The ends of a drone's landing runners need a soft foot that takes the first touch and keeps the metal off the ground. The runner is a 16 mm tube; its end is closed by a plug with a 15.5 mm head, 3 mm long, and the foot should finish flush with that head. A leg's tee, 20 mm in diameter and on the same axis, begins 187 mm inboard of the head's face and must stay off flat ground when parked, with 16 N on each foot. A hard landing puts 185 N on each foot. It must come off by hand, because the runner is drawn out for repairs. 400 a year.

A foot that comes off by hand shouldn't be glued, so it grips by its own stretch. The bore is 15.6 mm on a 16 mm tube, and it still slips over the 15.5 mm plug head.

The outside is 30 mm, which leaves 7 mm of foam under the tube and holds the 20 mm tee 5 mm off flat ground before the foam is squeezed. The length of 119 mm spreads the landing load and stops well short of the tee. Five shallow grooves, 1.6 mm deep, divide it into six ribs, and both ends are rounded by 4 mm.

The foam decides how far the tee sinks, so it must be ordered by its stiffness: microcellular polyurethane that takes 150 to 200 kPa at 40% squeeze. Without the grooves and the rounded ends, the ribs bear along 119 - 5 x 6 - 2 x 4 = 81 mm, under a tube 16 mm wide. A hard landing then presses with 185 / (81 x 16) = 0.143 MPa, or 143 kPa. That squeezes the foot by about 4 mm, which is some 40% on average across the tube, and would leave about 1 mm under the tee if the runner stayed straight. But the runner is an aluminium tube with a 1 mm wall, and the middle of the foot stands 187 - 119 / 2 = 127.5 mm out from the tee. Over that length alone it bends by 185 x 127.5³ / (3 x 69,000 x 1331) = 1.4 mm, and its bend between the legs adds to this. So in a hard landing the tee touches the ground too; it has to stay off only when parked. Parked, 16 N squeezes the foot by less than 1 mm and bends the runner by less than 1 mm, and the tee stays more than 3 mm off the ground.

The sleeve is foamed in a small split mould round a core rod. The grooves run round the axis, so the two halves open without catching, and the rod draws out lengthwise.

The model, in CadQuery:

```python
"""Foam sleeve."""

import cadquery as cq

FOAM_D, FOAM_L, FOAM_BORE, FOAM_RIBS, FOAM_GROOVE, FOAM_END = 30, 119, 15.6, 6, 1.6, 4

r, rib = FOAM_D / 2, FOAM_L / FOAM_RIBS

profile = (
    cq.Workplane("XZ")
    .moveTo(FOAM_BORE / 2, 0)
    .lineTo(r - FOAM_END, 0)
    .radiusArc((r, FOAM_END), -FOAM_END)
)
for k in range(1, FOAM_RIBS):
    profile = (
        profile.lineTo(r, k * rib - 3)
        .radiusArc((r - FOAM_GROOVE, k * rib - 0.4), -3.3)
        .lineTo(r - FOAM_GROOVE, k * rib + 0.4)
        .radiusArc((r, k * rib + 3), -3.3)
    )

foam = (
    profile.lineTo(r, FOAM_L - FOAM_END)
    .radiusArc((r - FOAM_END, FOAM_L), -FOAM_END)
    .lineTo(FOAM_BORE / 2, FOAM_L)
    .close()
    .revolve(360, (0, 0), (0, 1))
)

result = foam
```
